Eight cable pulleys in each home gym need a holder that fixes them to a beam, to another moving holder or to a cable's end. One design should serve all eight, so 24,000 are needed a year.

- Pulley: 95 mm across, rim 22 mm wide, with a bearing whose inner ring is 26 mm long and takes an M10 axle. The inner ring has to be clamped; the rim has to run free.
- Seat: flat steel, 40 x 40 mm at the smallest. Two are fixed by one side instead, and two are joined back to back at right angles. One hangs on a cable's end by a lug, 30 mm wide and 5 mm thick, welded on edge under its base, parallel to the pulley and 5 mm to one side of its middle; that cable pulls with 920 N in line with the pulley, so the one wrapped half round this pulley carries only 460 N.
- The axle may be no more than 60 mm above the seat.
- Load: the cable carries 920 N. Wrapped half round the pulley, it pulls 1,840 N straight away from the seat; wrapped a quarter round, 920 N away from the seat and 920 N along it, in the pulley's plane.
- Indoor use, painted.

With 24,000 a year of one shape, a progressive die pays, so this is a U folded from 3 mm S235 strip. It is welded to its seat and powder coated.

The inside width is 26 mm, equal to the bearing's inner ring, so the axle bolt clamps the ring between the ears. The 22 mm rim then has 2 mm on each side. The axle stands 54 mm above the seat. The pulley's radius is 47.5 mm and the fork's base 3 mm, which leaves 3.5 mm under the rim.

The footprint is 32 x 40 mm, inside the smallest seat. The ears are 40 mm wide, with a round end about an 11 mm hole. Each carries 920 N through (40 − 11) x 3 = 87 mm² beside the hole, about 11 MPa. A quarter wrap bends them more: 920 N x 51 mm = 47 N·m on two 40 x 3 mm sections, or 29 MPa. The fork on a lug also bends its base. With the ears as mere supports, 29 mm apart, each takes 460 N, and the lug stands 19.5 mm from the farther one: 460 N x 19.5 mm = 9.0 N·m on a 40 x 3 mm section, or 150 MPa. S235 yields at 235 MPa.

The part in CadQuery (millimetres):

```python
"""Pulley fork."""

import cadquery as cq

SHEET = 3
M10_HOLE = 11
HUB = 26
FORK_AXLE = 54
FORK_WIDTH = 40


def channel(inner, height, width, thickness=SHEET, inside=1):
    """A U that stands on z = 0."""
    outer = (
        cq.Workplane("XY")
        .box(inner + 2 * thickness, width, height, centered=(True, True, False))
        .edges("|Y and <Z")
        .fillet((inside + 1) * thickness)
    )
    gap = (
        cq.Workplane("XY", origin=(0, 0, thickness))
        .box(inner, width, height, centered=(True, True, False))
        .edges("|Y and <Z")
        .fillet(inside * thickness)
    )
    return outer.cut(gap)


inner = HUB
axle = FORK_AXLE
width = FORK_WIDTH
hole = M10_HOLE
thickness = SHEET

side = (
    cq.Workplane("YZ")
    .moveTo(-width / 2, 0)
    .lineTo(width / 2, 0)
    .lineTo(width / 2, axle)
    .threePointArc((0, axle + width / 2), (-width / 2, axle))
    .close()
    .moveTo(0, axle)
    .circle(hole / 2)
    .extrude(inner, both=True)
)

result = channel(inner, axle + width, width, thickness).intersect(side)
```
